On a satellite mechanism's cover the roof slopes down at 25 degrees near the closed end. We need the piece that joins this slope to the right-hand wall, right being as seen from the open end. Each mechanism has two covers, so 16 a year.

Both skins are 1 mm sheet and meet at 90 degrees, but each stops 3 mm short of the corner. Measure x down the slope along the corner of their outer faces, from the upper fold. The lower fold is at x 40.6. Your piece lies outside. Rivets of 2 mm go through the wall at x 7.9 and 21.9, 7.3 mm from the corner, and through the slope at x 32.9, 6 mm from it. On one of the two covers the slope has a window, down to x 27.7, whose edge lies 9 mm from the corner. A pad of the frame stands up through it, 0.5 mm inside that edge.

On the wall, the neighbouring edge piece above ends in a plumb cut and the one below in a level cut. Leave a narrow seam to both for sealant. It carries only the skins, at 20 g.

An angle bent from 1.2 mm 5052-H32 closes the open corner and ties both skins together. Its inside bend radius is 3 mm. The bend therefore begins where the skins stop, and both legs lie flat.

The legs are 9 mm on the slope and 10.8 mm on the wall, measured from the inner corner. That gives flat laps of 6 and 7.8 mm, enough for rivet heads of 4 mm. The slope's leg ends level with the window's edge and clears the pad by 0.5 mm, so it can't be wider.

It is 37.6 mm long, short of both folds. The wall leg is trimmed at both ends: plumb at the top, and level at the bottom, where the cut runs back nearly 17 mm. It then follows its neighbours with seams of 0.3 to 0.4 mm. Round the bend the ends are square, and the seams widen toward the slope's skin: to 1.7 mm at the upper fold and 3.6 mm at the lower. No skin lies behind them there, so tape is laid over them outside until the sealant has set.

The blank is cut by laser as a rectangle and folded once. The wall leg is trimmed after folding, because a leg that runs out to nothing at the bend would not fold there. The slope's rivet hole lies close to the bend, so it is drilled after folding and stays round.

CAD program (build123d, mm):

```python
"""Right bevel angle. x = 0 is its upper end, 0.87 down the slope from the upper fold; z stands square to the slope."""

from functools import cache
from math import cos, radians, tan
from build123d import *

UP = (0, 0, 1)
FORE = (1, 0, 0)
LEFT = (0, 1, 0)
DRILL_POINT = 140
BEVEL = 25
SKIN = 1
TRIM = 1.2
EDGE_R = 3
COVER_RUN = 36
OUT_END = COVER_RUN + SKIN
OUT_CREASE = SKIN * tan(radians(BEVEL / 2))
SEAM = 0.2  # filled with silicone from inside
TOP_LEG, SIDE_LEG = 9, 10.8
TOP_SETBACK = EDGE_R * tan(radians(BEVEL / 2)) + SEAM
KNEE_SETBACK = EDGE_R * tan(radians((90 - BEVEL) / 2)) + SEAM
BEVEL_ANGLE_L = (OUT_END - OUT_CREASE) / cos(radians(BEVEL)) - TOP_SETBACK - KNEE_SETBACK
RIVET_HOLE = 2.1
RIVET_IN = 7.3
ROOF_RIVET_IN = (EDGE_R + TOP_LEG) / 2
BEVEL_RIVETS, BEVEL_TOP_RIVET = (7, 21), (32, -ROOF_RIVET_IN)


def facing(point, way):
    """The place of something whose +z looks along way."""
    return Plane(point, z_dir=way).location


def section(points):
    """Half the section of a round piece, as (radius, z), to be revolved about z."""
    with BuildSketch(Plane.XZ) as half:
        Polygon(*points, align=None)
    return half.sketch


@cache
def hole(d, depth, sink=0, point=False, core=None):
    """A hole from z = 0 down. sink: diameter of a 90 degree countersink; core: (diameter, depth) of the tap drill below a thread."""
    mouth = [(0, 0), (sink / 2, 0), (d / 2, (d - sink) / 2)] if sink else [(0, 0), (d / 2, 0)]
    last, deep = core or (d, depth)
    floor = [(d / 2, -depth)] + ([(last / 2, -depth), (last / 2, -deep)] if core else [])
    with BuildPart() as tool:
        revolve(section(mouth + floor + [(0, -deep - point * last / 2 / tan(radians(DRILL_POINT / 2)))]), Axis.Z)
    return tool.part


def cut(tool, points, way=UP):
    """Sinks the tool at each point into the face that looks along way."""
    with Locations(*[facing(p, way) for p in points]):
        add(tool, mode=Mode.SUBTRACT)


def at_z(z, points, shift=0):
    return [(x + shift, y, z) for x, y in points]


def bent_strip(plane, points, thickness, radius):
    """Section of a bent sheet: points is its inside, clockwise."""
    line = [Vector(p) for p in points]
    normals = [(b - a).normalized().rotate(Axis.Z, 90) for a, b in zip(line, line[1:])]
    mitres = [normals[0], *[(m + n) / (1 + m.dot(n)) for m, n in zip(normals, normals[1:])], normals[-1]]
    outside = [p + m * thickness for p, m in zip(line, mitres)]
    with BuildSketch(plane) as strip:
        with BuildLine():
            FilletPolyline(*line, radius=radius)
            FilletPolyline(*outside, radius=radius + thickness)
            Line(line[0], outside[0])
            Line(line[-1], outside[-1])
        make_face()
    return strip.sketch


def edge_section(plane, first_leg):
    """The origin is the corner that the skins' outer faces would make."""
    return bent_strip(plane, [(-first_leg, 0), (0, 0), (0, -SIDE_LEG)], TRIM, EDGE_R)


def make_left_bevel_angle():
    flat = SIDE_LEG - EDGE_R
    with BuildPart() as angle:
        extrude(edge_section(Plane.YZ, TOP_LEG), BEVEL_ANGLE_L, dir=FORE)
        with BuildSketch(Plane.XZ):
            Polygon((0, -EDGE_R), (0, -SIDE_LEG), (flat * tan(radians(BEVEL)), -SIDE_LEG), align=None)
            Polygon((BEVEL_ANGLE_L, -EDGE_R), (BEVEL_ANGLE_L - flat / tan(radians(BEVEL)), -SIDE_LEG), (BEVEL_ANGLE_L, -SIDE_LEG), align=None)
        extrude(amount=TRIM, dir=LEFT, mode=Mode.SUBTRACT)
        cut(hole(RIVET_HOLE, TRIM), [(x, TRIM, -RIVET_IN) for x in BEVEL_RIVETS], LEFT)
        cut(hole(RIVET_HOLE, TRIM), at_z(TRIM, [BEVEL_TOP_RIVET]))
    return angle.part


left = make_left_bevel_angle()

with BuildPart() as right:
    mirror(left, Plane.XZ)

result = right.part
```
